Behind a robot's elbow, seven cables and hoses leave through a plastic sleeve. This part carries the sleeve between two side arms of 4 mm sheet steel.

1. Clear width between the arms: 216 mm. The joint to them is permanent.
2. The arms offer a straight rear edge 114 mm long; the part lies flush with it, near its lower end.
3. The sleeve's foot is 56 × 30 mm, with two M6 screws 40 mm apart on its long middle line. Its centre lies 10 mm to the left of the part's middle, seen from behind.
4. The cables pull square to the part with up to 200 N.
5. Dust and spray; 300 a year.

A plain bar does this job: 216 × 36 × 4 mm, laser-cut from S235, which welds well to the arms. The 36 mm height covers the sleeve's 30 mm foot with 3 mm to spare on each edge.

At 200 N each end carries about 100 N. The nearer screw hole lies 78 mm from one end and the other 98 mm from the opposite end. There the section is 29.4 × 4 mm, or 78 mm³. Even 100 N × 98 mm gives only 125 MPa, about half of the steel's yield, so a fold for stiffness isn't needed.

The two holes are 6.6 mm and are cut with the outline. The bar is painted black after welding, so that the seams are covered too.

The model, in FreeCAD:

```python
"""Cable bracket. Bar between the two arms; z = 0 on its rear face, x = 0 on its middle, y = 0 at the lower end of the arms' rear edge, 4 mm below the bar."""

import FreeCAD as App
import Part
from FreeCAD import Vector

CLEAR = {5: 5.5, 6: 6.6, 8: 9, 10: 11, 12: 13.5, 16: 17.5, 20: 22}


def drill(shape, d, depth, places):
    """Holes into the face at z = 0; z points out of the metal."""
    for place in places:
        shape = shape.cut(Part.makeCylinder(d / 2, depth, place, Vector(0, 0, -1)))
    return shape


BRACKET_T = 4
FRAME_HALF = 112
BAR_H = 36
SLEEVE_Y = -10
SLEEVE_PLACES = [Vector(SLEEVE_Y + x, BAR_H / 2 + 4, 0) for x in (-20, 20)]

bar_l = 2 * (FRAME_HALF - BRACKET_T)
p = Part.makeBox(bar_l, BAR_H, BRACKET_T, Vector(-bar_l / 2, 4, -BRACKET_T))
p = drill(p, CLEAR[6], BRACKET_T, SLEEVE_PLACES)

result = p
Part.show(result)
```
